The rating label of a 48 V fan also seals the rubber plug over its lower bearing.

- Place: a round recess in the outlet side of the resin base, 41 mm across and 0.3 mm deep. The plug, 13 mm across, lies flush in its middle.
- Nothing may stand out of the recess, because the fan's outlet face can lie against a panel.
- Print: ratings, lead colours and approval marks, readable after five years in moving air of up to 70 °C.
- Applied by hand or by machine at the end of the line, at any angle.
- 200,000 a year.

Polyester film (PET) with its own adhesive keeps its size and print at 70 °C, where paper would brown and lift.

The label is a plain disc, so it has no right or wrong angle and a simple steel-rule die cuts it. At 40 mm across it leaves 0.5 mm all round in the recess for placing. It overlaps the plug by 13.5 mm on every side, which gives the adhesive a wide ring of resin to hold on and seal. The film is 0.1 mm thick and lies 0.2 mm below the outlet face, so a panel can't rub it.

CAD program (FreeCAD, mm):

```python
"""Label."""

import FreeCAD as App
import Part
from FreeCAD import Vector

LABEL_D = 40
LABEL_T = 0.1

result = Part.makeCylinder(LABEL_D / 2, LABEL_T, Vector(0, 0, 0), Vector(0, 0, 1))
Part.show(result)
```
